The torso of our walking robot is a drum between a floor and a lid, 184 mm apart. Both are 304 x 140 mm with 60 mm corners. You design the wall as two equal halves that meet on the centre plane, 60 pieces a year.

Either half must slide out sideways while the other stays and holds the lid. Datum: centre of the floor's top, x outward, y fore and aft.
- M4 screws from below and above at x = 76, y = ±62.
- An 8 mm post stands on the seam at y = −61.5, full height.
- A battery tray comes within 15 mm of the front's outer face up to a height of 28.5 mm; above it, straps pass 17 mm inside that face.

The electronics need air through front and rear. When the robot is lifted, take 140 N of pull between lid and floor for each half, at y = −46. It is used indoors and gets knocked.

A deep, curved shell at 60 a year does not pay for a mould, so I print it upright in PETG. The wall is 3 mm, laid as solid beads.

Six slots, 15 x 107 mm, three in front and three behind, let air through but weaken the wall. Two hoops and four upright ribs, 12 mm deep, stiffen it again. They end 15 mm inside the outer face, short of the straps. The lower hoop's underside slopes at 45°, so it prints without support and passes over the tray.

Columns of 12 mm diameter run the full height at the screws and take M4 inserts at both ends. The lifting load pulls across the layers: a front column takes 140 x 108 / 124 = 122 N, which on the 93 mm² around its insert hole is 1.3 MPa.

For sliding in, the inner wall edges are ramped and the column ends coned. The hoops stop 4.5 mm from the centre plane to clear the post, and the halves leave a 0.2 mm seam.

The part in build123d (millimetres):

```python
"""Drum half."""

import math
from build123d import *

BASE_Z = 240
BASE_T = 4
DRUM_H = 184
DRUM_W, DRUM_DEPTH, DRUM_R, DRUM_WALL = 304, 140, 60, 3
DRUM_Z = BASE_Z + BASE_T
SLOT_W, SLOT_L, SLOT_Z, SLOT_FIRST, SLOT_PITCH, SLOT_COUNT = 15, 107, 336, 22, 37, 3
COLUMN_X, COLUMN_Y, COLUMN_D = 76, 62, 12
INSERT_D, INSERT_L, SEAM_GAP = 5, 8, 0.2
RIB_H, RIB_T, HOOP_LAND, HOOP_TOPS = 12, 4, 2, (36, 160)  # the wall's stiffening
RIBS_X = ((SLOT_FIRST - SLOT_W / 2) / 2, SLOT_FIRST + SLOT_PITCH / 2)
WALL_RAMP, COLUMN_RAMP = (2, 3), 1.4  # lead a half in between base and lid
LID_POST_D = 8
ON = (Align.CENTER, Align.CENTER, Align.MIN)


def chamfered(section):
    """The corner points of a turned section, with its chamfers cut."""
    points = []
    for before, corner, after in zip(section[-1:] + section, section, section[1:] + section[:1]):
        if len(corner) == 2:
            points.append(corner)
            continue
        for other in (before, after):
            share = corner[2] / math.dist(corner[:2], other[:2])
            points.append(tuple(c + (o - c) * share for c, o in zip(corner[:2], other)))
    return points


def make_turned(section):
    with BuildPart() as part:
        with BuildSketch(Plane.XZ):
            Polygon(*chamfered(section), align=None)
        revolve(axis=Axis.Z)
    return part.part


inset = lambda by: (DRUM_W - 2 * by, DRUM_DEPTH - 2 * by, DRUM_R - by)
with BuildPart() as part:
    with BuildSketch():
        RectangleRounded(*inset(0))
        RectangleRounded(*inset(DRUM_WALL + RIB_H), mode=Mode.SUBTRACT)
    extrude(amount=DRUM_H)
    for start, hoop in zip((0, *HOOP_TOPS), (*HOOP_TOPS, None)):  # two hoops are left, their undersides at 45 degrees
        end = hoop - HOOP_LAND - RIB_H if hoop else DRUM_H
        with BuildSketch(Plane.XY.offset(end)) as room:
            RectangleRounded(*inset(DRUM_WALL))
        extrude(amount=start - end, mode=Mode.SUBTRACT)
        if hoop:
            extrude(room.sketch, RIB_H, taper=45, mode=Mode.SUBTRACT)
    split(bisect_by=Plane.YZ.offset(SEAM_GAP / 2))
    with Locations([(x, s * (DRUM_DEPTH / 2 - DRUM_WALL - RIB_H / 2), HOOP_TOPS[0]) for x in RIBS_X for s in (-1, 1)]):
        Box(RIB_T, RIB_H, HOOP_TOPS[1] - HOOP_TOPS[0], align=ON)
    Box(LID_POST_D + 1, DRUM_DEPTH - 2 * DRUM_WALL, DRUM_H, align=ON, mode=Mode.SUBTRACT)  # the hoops stop short of the lid's post
    with BuildSketch(Plane.YZ):
        inner = DRUM_DEPTH / 2 - DRUM_WALL
        for edge, back in ((0, WALL_RAMP[1]), (DRUM_H, DRUM_H - WALL_RAMP[1])):
            Polygon((-inner - WALL_RAMP[0], edge), (inner + WALL_RAMP[0], edge), (inner, back), (-inner, back), align=None)
    extrude(amount=COLUMN_X, dir=(1, 0, 0), mode=Mode.SUBTRACT)
    with Locations((COLUMN_X, COLUMN_Y), (COLUMN_X, -COLUMN_Y)):
        add(make_turned([(0, 0), (COLUMN_D / 2, 0, COLUMN_RAMP), (COLUMN_D / 2, DRUM_H, COLUMN_RAMP), (0, DRUM_H)]))
    with BuildSketch(Plane.XZ):
        with Locations([(SLOT_FIRST + k * SLOT_PITCH, SLOT_Z - DRUM_Z) for k in range(SLOT_COUNT)]):
            SlotOverall(SLOT_L, SLOT_W, rotation=90)
    extrude(amount=DRUM_DEPTH, both=True, mode=Mode.SUBTRACT)
    with Locations([(COLUMN_X, y, z) for y in (-COLUMN_Y, COLUMN_Y) for z in (0, DRUM_H)]):
        Hole(INSERT_D / 2, INSERT_L + 2)

result = part.part
```
